- Carries spilled resist, PGMEA and isopropanol, with their fumes, from a catch bowl to a waste hose behind the machine. Electrics lie around it.
- Datum: centre of a 10.2 mm hole in the lowest line of the bowl's gutter. The bowl is 1 mm stainless 304.
- Rear wall: outer face 33 mm behind the datum. A rubber grommet of 10 mm bore sits there, 30.1 mm below the datum, square to the wall.
- Hose: 10 mm bore, pushed on by hand from behind with up to 60 N. A transport cap 13 mm deep fits the same end.
- A 1.5 mm brace meets the pipe's rear side, 3 to 10 mm below the datum.
- Yearly need: 100.

The pipe must join a stainless bowl tightly and bear solvents, so it is 304 tube, 10 mm outside with a 1 mm wall. The outside fits the hose, the grommet and the 10.2 mm hole directly, with no adapter. The same alloy as the bowl allows a tight weld.

One bend does the job. The pipe drops 30.1 mm from the gutter to the grommet's height and turns rearward on a 20 mm centreline radius. That leaves 10 mm of straight pipe above the bend for the brace. The mouth is level with the gutter's lowest line, so it forms no dam.

The rear leg ends 25 mm outside the wall, enough for the 13 mm cap and a hand-pushed hose. A 60 N push bends the pipe at its inlet with 60 × 30 = 1.8 N m. On a section modulus of 58 mm³ that is 31 MPa, low for 304 even without the brace.

CAD program (CadQuery, mm):

```python
"""Drain pipe. It leads spills and fumes from the well past the electrics, to the hose of an exhausted waste bottle. Its inlet lies on the origin."""

import math
import cadquery as cq

HEIGHT = 275
WELL_D = 304
WELL_DEPTH = 93
WELL_CROWN_D, WELL_CROWN_DEPTH, WELL_GUTTER_R = 104, 70, 12
DRAIN_D = 10
DRAIN_WALL = 1
DRAIN_BEND_R = 20
DRAIN_SPOUT = 38
HATCH_Z = 76
DRAIN_AT = (0, 79)
WELL_CORNER = math.atan2((WELL_D - WELL_CROWN_D) / 2, WELL_DEPTH - WELL_CROWN_DEPTH)
DRAIN_DEPTH = WELL_DEPTH + WELL_GUTTER_R * (1 - 1 / math.tan(WELL_CORNER / 2))
DRAIN_DROP = HEIGHT - DRAIN_DEPTH - HATCH_Z - DRAIN_AT[1]

path = (
    cq.Workplane("YZ")
    .moveTo(0, 0)
    .lineTo(0, DRAIN_BEND_R - DRAIN_DROP)
    .tangentArcPoint((DRAIN_BEND_R, -DRAIN_DROP), relative=False)
    .lineTo(DRAIN_BEND_R + DRAIN_SPOUT, -DRAIN_DROP)
    .wire()
)

pipe = (
    cq.Workplane("XY")
    .circle(DRAIN_D / 2)
    .circle(DRAIN_D / 2 - DRAIN_WALL)
    .sweep(path)
)

result = pipe
```
